The free-standing base of a lifting arm has a deck 1,500 mm square, its corners cut 35 mm at 45 degrees, with a ballast slab beneath it that reaches 65 mm below the deck's underside and ends 15 mm inside the deck's edge. This part closes that edge along one straight side; at each end it meets a short strip that follows the cut corner, and it may not hang below the slab, where pallet-truck forks enter. It carries nothing but the knocks of trucks and feet in an indoor workshop, and 240 are needed a year.

The edge needs a cover that shrugs off a pallet truck, in a space 15 mm deep and 65 high. Flat bar of 65 × 8 in S235 fills the height as it comes, so the only work is two saw cuts. It welds to the deck's underside with its outer face flush with the deck's edge, and leaves 7 mm to the slab.

The deck turns 45 degrees at each corner, so I mitre both ends at 22.5 degrees and the corner strip gets the same cut. The outer face is then 1,430 mm long, which is the deck's straight edge (1,500 - 2 × 35), and the inner one about 1,423. The joint closes along its full thickness and can be welded and painted without a filler piece. There are no holes.

The model, in build123d:

```python
"""Skirt."""

import math
from build123d import *

BASE_SIDE = 1500
BASE_CORNER = 35
SKIRT_H, SKIRT_T = 65, 8


def tan(degrees):
    return math.tan(math.radians(degrees))


def outline(*corners):
    """A polygon through (x, y); a third number rounds that corner."""
    with BuildSketch() as shape:
        area = sum(a[0] * b[1] - b[0] * a[1] for a, b in zip(corners, corners[1:] + corners[:1]))
        Polygon(*[c[:2] for c in (corners if area > 0 else corners[::-1])], align=None)
        for x, y, radius in (c for c in corners if len(c) == 3):
            fillet(shape.vertices().sort_by_distance((x, y, 0))[0], radius)
    return shape.sketch


length = BASE_SIDE - 2 * BASE_CORNER

inner = length / 2 - SKIRT_T * tan(22.5)
with BuildPart() as flat:
    extrude(outline((-inner, -SKIRT_T / 2), (inner, -SKIRT_T / 2), (length / 2, SKIRT_T / 2), (-length / 2, SKIRT_T / 2)), SKIRT_H / 2, both=True)

result = flat.part
```
